Design the nut that pulls a Type N male connector onto its port. Fingers turn it; the connector body stands still.

Measure from the front of the body's 20.3 mm flange, positive toward the port. The body's head is 16.1 mm in diameter and ends at +5.85. It has a groove from +3.1 to +4.0, with a floor of 14.5 mm. A split ring of 0.8 mm square wire sits there, 16.9 mm outside when fitted and 17.1 mm when free, and it must hold the nut captive. The ring hangs loose in its groove when the nut is pushed on.

When mated, the port's 5/8-24 UNEF thread runs from +8.35 to +12.45. The standard asks for a front counterbore of at least 16 mm, about 4.1 mm deep. Torque reaches 1.36 N m, which is 430 N of pull. Stay within 23 mm across. 20,000 a year, also for outdoor use.

A free ring hanging in its groove reaches 9.05 mm from the axis: half of 17.1, plus 0.5 mm of sag. The rear of the nut therefore opens to 18.3 mm, or 9.15 mm radius, and a 30 degree cone closes the ring down to the 16.2 mm bore. The ring then snaps out into a 16.9 mm groove. Its 0.9 mm width gives 0.1 mm of play, and the body's groove gives as much again.

At 430 N the ring bears on about 16.7 mm² of groove wall, or 26 MPa. The 1.25 mm of brass outside the groove sees 6.

The thread runs from +7.8 to +13.1, so it covers all of the port's. Ahead of it is a 16.3 mm counterbore, 4.1 mm deep.

Brass tube suits the large bore. The nut is turned, threaded and nickel plated. A diamond knurl 0.25 mm high and about 10 mm long gives fingers their grip between two plain bands.

The model, in CadQuery:

```python
"""Coupling nut. z = 0 is its rear face, 0.5 mm ahead of the flange's front; +z points toward the port."""

import cadquery as cq
from math import pi, radians, sin, tan

N_THREAD = 15.875
COUNTERBORE_D, COUNTERBORE_L = 16.3, 4.1
EDGE, SMALL_EDGE = 0.3, 0.1
NUT_D = 19.4
NUT_L = 16.7
KNURL_D, KNURL_START, KNURL_END = 19.9, 1.7, 11.9
KNURL_TEETH, KNURL_ROWS, KNURL_HELIX = 64, 11, 30  # diamond knurl
KNURL_ROOT, KNURL_FLANK = 0.2, 60  # flat and half angle of a groove, along the axis
NUT_BORE, NUT_BORE_L, NUT_LEAD_D, NUT_LEAD_ANGLE = 16.2, 7.3, 18.3, 30  # the lead-in catches a ring that hangs in its groove
RING_D = 16.9
GROOVE_AT = 2.6
GROOVE_W = 0.9
NUT_GROOVE_D = RING_D
KNURL_PITCH = pi * KNURL_D / KNURL_TEETH / tan(radians(KNURL_HELIX))  # along the axis
KNURL_MIDDLE = (KNURL_START + KNURL_END) / 2
NUT_OUTSIDE = [(NUT_D - 2 * EDGE, 0), (NUT_D, EDGE), (NUT_D, NUT_L - EDGE), (NUT_D - 2 * EDGE, NUT_L)]
NUT_REAR = [(NUT_LEAD_D, 0), (NUT_BORE, (NUT_LEAD_D - NUT_BORE) / 2 / tan(radians(NUT_LEAD_ANGLE))),
            (NUT_BORE, NUT_BORE_L - (NUT_BORE - N_THREAD) / 2), (N_THREAD, NUT_BORE_L)]
NUT_FRONT = [(N_THREAD, NUT_L - COUNTERBORE_L), (COUNTERBORE_D, NUT_L - COUNTERBORE_L + (COUNTERBORE_D - N_THREAD) / 2),
             (COUNTERBORE_D, NUT_L - SMALL_EDGE), (COUNTERBORE_D + 2 * SMALL_EDGE, NUT_L)]


def half_section(profile):
    """The area between a profile and the axis."""
    points = [(0, profile[0][1]), *[(d / 2, z) for d, z in profile], (0, profile[-1][1])]
    return cq.Workplane("XZ").polyline(points).close()


def knurl_tooth():
    """One diamond, standing on the nut at +x: what a right-hand and a left-hand ridge have in common."""
    across, height = sin(radians(KNURL_HELIX)), (KNURL_D - NUT_D) / 2
    foot = (KNURL_PITCH - KNURL_ROOT) / 2 * across
    top = foot - height * tan(radians(KNURL_FLANK)) * across
    half = [(NUT_D / 2 - 0.02, foot), (KNURL_D / 2, top)]
    right, left = [
        cq.Workplane("XY")
        .transformed(rotate=(hand * KNURL_HELIX, 0, 0))
        .polyline([*[(x, -y) for x, y in half], *half[::-1]])
        .close()
        .extrude(KNURL_PITCH, both=True)
        for hand in (1, -1)
    ]
    return right.intersect(left).solids().val()


tooth = knurl_tooth()
rows = [(KNURL_MIDDLE + (row - KNURL_ROWS // 2) * KNURL_PITCH / 2, row % 2 * 180 / KNURL_TEETH) for row in range(KNURL_ROWS)]
teeth = [
    tooth.moved(cq.Location((0, 0, z), (0, 0, 1), start + i * 360 / KNURL_TEETH))
    for z, start in rows
    for i in range(KNURL_TEETH)
]

bore = half_section([*NUT_REAR, *NUT_FRONT]).revolve(360, (0, 0), (0, 1))
groove = cq.Workplane("XY", origin=(0, 0, GROOVE_AT)).circle(NUT_GROOVE_D / 2).extrude(GROOVE_W)
nut = (
    half_section(NUT_OUTSIDE)
    .revolve(360, (0, 0), (0, 1))
    .cut(bore)
    .cut(groove)
    .union(cq.Workplane("XY").newObject(teeth))
)

result = nut
```
